Two steel arms of a watch hand remover are riveted together at the top with a middle piece between them. It keeps them apart, guides a sliding wire and carries the knob.

Heights are from the lower rivet's centre:

- Rivets: 1.5 mm shanks, swelled when set, at 0 and +7.0 mm.
- Arms: 5.5 mm wide, flat against both faces from -8.3 to +12.7 mm.
- Wire: 0.8 mm, on the centre line, coming from below. Its end rests at -4.3 mm, must slide freely, and is to be stopped after rising about 2 mm. It can also sink by 2.9 mm and must stay guided.
- Knob: above the arms, a pocket 1.2 x 5.7 mm, ending at +21.2 mm. The knob must stay on when the tool is pulled from its box.

The wire carries under 1 N. Indoor use, light oil. Yearly need: 20,000.

Nothing here is heavily loaded, so the piece is pierced and blanked from 1.0 mm mild steel (DC01) and blackened. The thickness does one job: it leaves the 0.8 mm wire 0.2 mm of play between the arms.

A fork 1.0 mm wide, open at the bottom, guides the wire the other way with the same play. Its closed end is round and peaks at -2.1 mm, so the wire's corners meet it after about 2 mm. The prongs reach down to -8.3 mm, so even with the wire fully sunk about 1.1 mm of it stays in the fork. Between fork and lower rivet hole 1.3 mm of metal is left, more than one thickness, which suits piercing.

The holes are 1.6 mm, for the rivets to swell into. The strip keeps the arms' 5.5 mm width and runs on to +20.7 mm as a tang for the knob. Two half-round notches of 1.0 mm radius in its edges give glue something to key into, and its top corners are rounded.

The model, in FreeCAD:

```python
"""Spacer, lying along x with its tang toward +x.

The places named Y are measured along x; the lower rivet's centre is at x = 68.3, not at 0.
"""

import FreeCAD as App
import Part
from FreeCAD import Vector

STRIP_W = 5.5
SPACER_T = 1.0
TANG_TOP = 89.0  # the spacer runs on as the knob's tang
GLUE_Y, GLUE_R = 85.0, 1.0  # notches in the tang, which the knob's glue keys into
CORNER_R = 0.6
RIVET_Y = 68.3
RIVET_PITCH = 7.0  # a second rivet, inside the knob, keeps the strips in line
RIVET_YS = (RIVET_Y, RIVET_Y + RIVET_PITCH)
RIVET_HOLE = 1.6
ROOT_Y = 60.0
WIRE_TOP = 64.0
GUIDE_W, PLUNGER_TRAVEL = 1.0, 2.2  # a fork in the spacer guides the wire

spacer = Part.makeBox(
    TANG_TOP - ROOT_Y, STRIP_W, SPACER_T, Vector(ROOT_Y, -STRIP_W / 2, -SPACER_T / 2)
)
corners = [
    e
    for e in spacer.Edges
    if abs(e.CenterOfMass.x - TANG_TOP) < 1e-4 and abs(e.CenterOfMass.z) < 1e-4
]
spacer = spacer.makeFillet(CORNER_R, corners)

cutters = [
    Part.makeCylinder(RIVET_HOLE / 2, 2 * SPACER_T, Vector(y, 0, -SPACER_T))
    for y in RIVET_YS
]

# the fork's slot, open at the root and round at its far end
r = GUIDE_W / 2
x0 = ROOT_Y - GUIDE_W
x1 = WIRE_TOP + PLUNGER_TRAVEL - r
a = Vector(x0, -r, -SPACER_T)
b = Vector(x1, -r, -SPACER_T)
c = Vector(x1, r, -SPACER_T)
d = Vector(x0, r, -SPACER_T)
slot = Part.Wire(
    [
        Part.LineSegment(a, b).toShape(),
        Part.Arc(b, Vector(x1 + r, 0, -SPACER_T), c).toShape(),
        Part.LineSegment(c, d).toShape(),
        Part.LineSegment(d, a).toShape(),
    ]
)
cutters.append(Part.Face(slot).extrude(Vector(0, 0, 2 * SPACER_T)))

for side in (STRIP_W / 2, -STRIP_W / 2):
    cutters.append(
        Part.makeCylinder(GLUE_R, 2 * SPACER_T, Vector(GLUE_Y, side, -SPACER_T))
    )

for cutter in cutters:
    spacer = spacer.cut(cutter)

result = spacer.removeSplitter()
Part.show(result)
```
